We need the floor that a stacker truck's 210 kg battery rolls on. One person pulls the battery out to the left onto a trolley.

Datum: the middle of the floor's underside, x across the truck. The floor is welded between two bulkheads 215 mm apart and two side plates 780 apart. It lies on two legs, each 120 wide, centred at x ±190. Nothing may reach down onto them.

The battery is 621 long in x, 209 wide and 627 high. It leaves through a hatch that is open from 12 to 657 above the datum. It runs on four bought rollers, 25 x 140, each on a fixed spindle of 10 x 170 and good for 150 kg. A stop at each end is held by two M10 bolts at x ±331.5, y ±50.

Indoors, painted. 200 a year.

The rollers have to sit in the floor rather than on it, or the battery wouldn't pass under the hatch's edge. I use 20 mm S355 plate, laser-cut, with a through window of 30 x 145 for each roller. A 10.4 mm slot, milled 15 deep from above, takes the spindle and leaves 5 mm under it. The spindle bears on 12.5 mm of slot at each end and drops in without fasteners.

That puts the roller's top 2.5 above the plate. The battery stands at 22.5 and its top at 649.5, which is 7.5 below the hatch's edge.

The rollers also reach 2.5 below the plate, so they must miss the legs. At x ±90 and ±270 the windows end 5 mm or more from them. All four rollers lie under the parked battery, at about 53 kg each. On the way out it's worse: when the battery's middle passes over the roller at x -270 and the trolley stands a little low, that roller takes all 210 kg, 60 more than a 150 kg roller is good for. The roller at x -90 can get it all too, as the middle passes over it, if it stands a few tenths higher than its neighbours. More rollers wouldn't help, since the middle still passes over each in turn. So I ask the designer who picks the rollers for ones of the same size that are good for at least 210 kg, and for all four places, since they drop in alike and could be swapped. The 150 kg rollers mustn't be fitted. The size allows it: a 25 mm roller on a 10 mm spindle has room for two 61900 ball bearings, 10 x 22 x 6, with a static rating of 1.27 kN each. That's 2.54 kN together, against the battery's 2.06. Windows and slots then stay as they are, but the rollers must be found before the floor is made.

The stops' M10 threads go through the full 20 mm.

The model, in CadQuery:

```python
"""Battery floor. Each roller hangs in a window, with the ends of its spindle in a slot."""

import cadquery as cq

HALF = 400
WALL = 10
BULK_T = 15
INSIDE = HALF - WALL
BULK_Y = 170
REAR_Y = 400
FLOOR_T, BATTERY, BATTERY_STOP, STOP_BOLTS = 20, (621, 209, 627), (40, 150, 20), (-50, 50)
BED_X, BED_ROLLER, BED_SPINDLE, BED_PLAY = (-270, -90, 90, 270), (25, 140), (10, 170), 0.4  # rollers under the battery; each must be good for all its 210 kg
SIDES = (-1, 1)

BATTERY_STOP_X = (BATTERY[0] + BATTERY_STOP[0]) / 2 + 1
BATTERY_STOP_HOLES = [(s * BATTERY_STOP_X, y) for s in SIDES for y in STOP_BOLTS]
BED_SLOT = BED_SPINDLE[0] + BED_PLAY
BED_POINTS = [(x, 0) for x in BED_X]

windows = (
    cq.Workplane("XY")
    .pushPoints(BED_POINTS)
    .box(BED_ROLLER[0] + 5, BED_ROLLER[1] + 5, FLOOR_T, centered=(True, True, False))
    .edges("|Z")
    .fillet(3)
)
slots = (
    cq.Workplane("XY")
    .workplane(offset=(FLOOR_T - BED_SPINDLE[0]) / 2)
    .pushPoints(BED_POINTS)
    .slot2D(BED_SPINDLE[1] + BED_SLOT, BED_SLOT, 90)
    .extrude(FLOOR_T)
)

floor = (
    cq.Workplane("XY")
    .box(2 * INSIDE, REAR_Y - BULK_Y - BULK_T, FLOOR_T, centered=(True, True, False))
    .cut(windows)
    .cut(slots)
    .cut(cq.Workplane("XY").pushPoints(BATTERY_STOP_HOLES).circle(10 / 2).extrude(FLOOR_T))
)

result = floor
```
